The arm of a spraying drone folds by hand through 97° on this pin. Measured from one outer face of the fixed bracket, its two cheeks lie at 0 to 3.4 mm and 36.6 to 40 mm. The arm's fork has tines at 3.6 to 8.6 mm and 31.4 to 36.4 mm. All four bores are 8 mm H7. In flight the arm bears on a stop close to the pivot, which pulls the fork across the pin with up to 2.5 kN. The pin stands in spray and rinse water, and must come out in the field with hand tools. At eight to a machine, 800 are needed a year.

Spray rules out plain steel, and the pin is turned in one chucking, so I choose free-cutting 303 stainless. The shank is 7.96 mm, which leaves 0.04 mm in the smallest bore for grease and easy folding.

Each side carries 1.25 kN, and the middles of cheek and tine are 4.4 mm apart. That bends the pin with 5.5 N·m, or about 119 MPa. A 4 mm bore right through takes away a quarter of the weight and only 6 % of the bending strength.

One end has a head, 11 mm across and 1.5 mm thick. At the other, a groove 40.6 mm from the head takes a size 6 E-clip. The pin has 0.6 mm of end play, so it never squeezes the cheeks. The groove lies outside the bracket, where the pin carries no bending. A chamfered tip helps it find the second cheek.

CAD program (FreeCAD, mm):

```python
"""Pivot pin. Head under z = 0; a groove for an E-clip DIN 6799 size 6 beyond the bracket."""

import FreeCAD as App
import Part
from FreeCAD import Vector

PIVOT_D = 8
BOX_W = 40
PIN_PLAY, PIN_END_PLAY, PIN_HEAD_D, PIN_HEAD_T, PIN_GROOVE_D, PIN_GROOVE_W, PIN_END = 0.04, 0.6, 11, 1.5, 6, 0.8, 2
PIN_BORE = 4

PIN_GROOVE_Z = BOX_W + PIN_END_PLAY

r, groove, end = (PIVOT_D - PIN_PLAY) / 2, PIN_GROOVE_D / 2, PIN_GROOVE_Z + PIN_GROOVE_W + PIN_END
land = PIN_GROOVE_Z + PIN_GROOVE_W

head = Part.makeCylinder(PIN_HEAD_D / 2, PIN_HEAD_T, Vector(0, 0, -PIN_HEAD_T))
pin = head.multiFuse([
    Part.makeCylinder(r, PIN_GROOVE_Z),
    Part.makeCylinder(groove, PIN_GROOVE_W, Vector(0, 0, PIN_GROOVE_Z)),
    Part.makeCylinder(r, end - 0.5 - land, Vector(0, 0, land)),
    Part.makeCone(r, r - 0.5, 0.5, Vector(0, 0, end - 0.5)),
]).removeSplitter()
pin = pin.cut(Part.makeCylinder(PIN_BORE / 2, end + PIN_HEAD_T + 2, Vector(0, 0, -PIN_HEAD_T - 1)))

result = pin
Part.show(result)
```
